Most of our robot modules show their state with a small lamp on their circuit board. We need a light guide that brings this light out through the housing.

The housings are ABS, with a round hole of 3.5 mm in a wall 1.6 to 2.0 mm thick. Most of these walls are flat; those of the column and the gripper are round, with an outer radius of 19.9 mm, and 1.8 and 1.9 mm thick at the hole. The outer end should lie within 0.2 mm of the surface. It is put in from inside before the housing is closed. Children will press on it and pick at it with their nails, and it must neither fall out nor leave a sharp edge. One piece should suit all housings. The yearly need is 90,000.

One guide for walls of 1.6 to 2.0 mm calls for a shank of middle length. At 1.8 mm it ends at most 0.2 mm above or below the surface of a flat wall. In a round wall a flange that is flat out to its rim would bear on its two sides, which would set the guide 0.13 mm deeper. On the gripper it would then end 0.23 mm below the surface, which is 0.03 mm too deep. So the flange's front edge is bevelled, and only its inner 3.6 mm, just wider than the hole, bears on the wall. This sets the guide 0.09 mm deeper in a round wall: it ends 0.09 mm below the surface on the column, and 0.19 mm below it on the gripper.

Polycarbonate is clear, takes a smoke tint and resists knocks. At 90,000 a year the piece is moulded.

The shank is 3.4 mm thick, which leaves 0.05 mm all round for glue. Behind the wall a flange of 4.4 mm, 1 mm thick, sets the depth and keeps the guide from being pulled out. The glue takes a push from outside, over a bond of about π x 3.4 x 1.6 = 17 mm², as the chamfer takes 0.2 mm of the shank. A 0.2 mm chamfer on the outer end eases it into the hole and gives a fingernail no edge.

The part in CadQuery (millimetres):

```python
"""Window."""

import math
import cadquery as cq

WALL = 1.8
WINDOW_D = 3.5
WINDOW_FLANGE = (4.4, 1)
FLANGE_BEVEL = (0.23, 60)  # height and draft; it leaves 3.6 to bear on the wall, so that the guide sits less deep in a round one
GLUE_LINE = 0.05

window_r = WINDOW_D / 2 - GLUE_LINE
flange_r = WINDOW_FLANGE[0] / 2
bearing_r = flange_r - FLANGE_BEVEL[0] * math.tan(math.radians(FLANGE_BEVEL[1]))

window = (
    cq.Workplane("XZ")
    .polyline([
        (0, 0),
        (window_r - 0.2, 0),
        (window_r, -0.2),
        (window_r, -WALL),
        (bearing_r, -WALL),
        (flange_r, -WALL - FLANGE_BEVEL[0]),
        (flange_r, -WALL - WINDOW_FLANGE[1]),
        (0, -WALL - WINDOW_FLANGE[1]),
    ])
    .close()
    .revolve(360, (0, 0), (0, 1))
)

result = window
```
